- Holds a cable bundle to the steelwork of a generator set: the bundle lies along it, and a cable tie goes round both.
- Welded to sheet from 2 mm up, to 4 mm plate, and to a barrel 440 across, along its axis.
- Bundles are 6 to 25 across; ties are up to 5 wide and must thread through by hand, after painting.
- The bundle should lie clear of the surface, and no edge may cut into it.
- Load: the bundle's weight and engine vibration; a few newtons.
- Warm, oily air.
- 28 to a set, so 8,400 a year. Price matters more than anything else here.

At 8,400 a year this is one of the few pieces that earn a tool. I make it a plain strip with four bends, so that a progressive die can notch, bend and part it in one pass.

The piece is 12 wide and 2 thick, in DC01. That matches the thinnest sheet it is welded to, so the weld heats both alike. The bridge is 30 long and 12 high. Under it is a window 26 × 10, which a 5 mm tie passes easily even with paint on.

A foot 12 long at each end gives the weld a flat seat. Both feet lie on one line with the bundle, so on the barrel they follow its axis and need no curve. The bundle rests on the flat top and leaves it over rounded bends, not over a cut edge.

The model, in CadQuery:

```python
"""Tie bridge. Welded on by its feet; a harness lies along it, and the tie passes under it."""

import cadquery as cq

SKIN = 2
BRIDGE_L, BRIDGE_W, BRIDGE_FOOT = 30, 12, 12
TIE_HEIGHT = {"Tie bridge": 12, "Tie base": 8, "Tie pad": 6}

height = TIE_HEIGHT["Tie bridge"]
side = [(BRIDGE_L / 2 + BRIDGE_FOOT, SKIN), (BRIDGE_L / 2, SKIN), (BRIDGE_L / 2, height)]
under = [(BRIDGE_L / 2 + BRIDGE_FOOT, 0), (BRIDGE_L / 2 - SKIN, 0), (BRIDGE_L / 2 - SKIN, height - SKIN)]

bridge = (
    cq.Workplane("XZ")
    .polyline(side + [(-x, z) for x, z in side[::-1]] + [(-x, z) for x, z in under] + under[::-1])
    .close()
    .extrude(BRIDGE_W / 2, both=True)
)

# The outside of each bend
bridge = (
    bridge.edges("|Y")
    .edges("<Z or >Z")
    .filter(lambda e: abs(e.Center().x) < BRIDGE_L / 2 + 1)
    .fillet(2 * SKIN)
)

# The inside of each bend; the inside radius is the thickness of the sheet
bridge = (
    bridge.edges("|Y")
    .filter(lambda e: abs(e.Center().x) < BRIDGE_L / 2 + 1)
    .filter(lambda e: min(abs(e.Center().z - SKIN), abs(e.Center().z - (height - SKIN))) < 0.01)
    .fillet(SKIN)
)

result = bridge
```
